An engine oil tank is emptied through a plug in the middle of its floor. The boss gives that plug its thread. Heights are from the underside of the floor.

- Floor: 1 mm stainless 304, flat over 30 mm, with a 16.2 mm hole. The boss is fixed there for good, oil-tight.
- Plug: M12x1.5, 12 mm long under a hexagon of 17 mm across flats (19.6 mm over corners), tightened to 25 Nm from below.
- Sealing ring under the plug's head: 18 mm outside, 1.5 mm thick once crushed.
- The plug's tip must not stand above the floor's inner face, or oil stays behind.
- A locking wire from the plug's head needs an anchor on the boss, for a 2 mm hole.
- The boss may reach 12 mm below the floor.
- Hot oil to 130 °C; 3,000 a year.

Turned from stainless 304 bar, which welds to the floor without a change of metal. The seal face and thread are cut in one chucking, so they are square to each other.

The height follows from the plug: 12 mm less the 1.5 mm ring leaves 10.5 mm inside. With the boss 10 mm high, the tip ends 0.5 mm short of the floor's inner face. A 16 mm spigot, 1 mm high, centres the boss in the hole and fills it flush.

The upper flange, 28 mm across, lies wholly on the floor's flat and is welded round its edge. At 25 Nm the floor there sees 25,000 / (2π × 14² × 1) = 20 MPa.

The lower flange is also 28 mm. It seats the ring and leaves room for the wire's hole 12 mm from the axis, clear of the hexagon's corners at 9.8 mm. Between the flanges a 20 mm waist lets the wire pass behind, with 4 mm of wall round the thread.

The part in CadQuery (millimetres):

```python
"""Drain boss."""

import cadquery as cq

T = 1  # the floor's sheet, and so the spigot's height
DRAIN_D = 12
THREAD_CHAMFER = 0.3
BOSS_D, BOSS_H, BOSS_WAIST_D, BOSS_FLANGE_T, BOSS_SPIGOT_D = 28, 10, 20, 2, 16
LOCK_WIRE_D = 2  # a hole in the plug's head, and the wire's anchor in the boss's lower flange
LOCK_WIRE_R = (BOSS_D + BOSS_WAIST_D) / 4

lower_flange = cq.Workplane("XY", origin=(0, 0, -BOSS_H)).circle(BOSS_D / 2).extrude(BOSS_FLANGE_T)
upper_flange = cq.Workplane("XY").circle(BOSS_D / 2).extrude(-BOSS_FLANGE_T)
spigot = cq.Workplane("XY").circle(BOSS_SPIGOT_D / 2).extrude(T)
lock_wire_hole = (
    cq.Workplane("XY", origin=(LOCK_WIRE_R, 0, -BOSS_H))
    .circle(LOCK_WIRE_D / 2)
    .extrude(BOSS_H / 2)
)

boss = (
    cq.Workplane("XY")
    .circle(BOSS_WAIST_D / 2)
    .extrude(-BOSS_H)
    .union(lower_flange)
    .union(upper_flange)
    .union(spigot)
    .faces(">Z")
    .workplane(origin=(0, 0, 0))
    .hole(DRAIN_D)
    .faces("<Z")
    .edges()
    .chamfer(THREAD_CHAMFER)
    .cut(lock_wire_hole)
)

result = boss
```
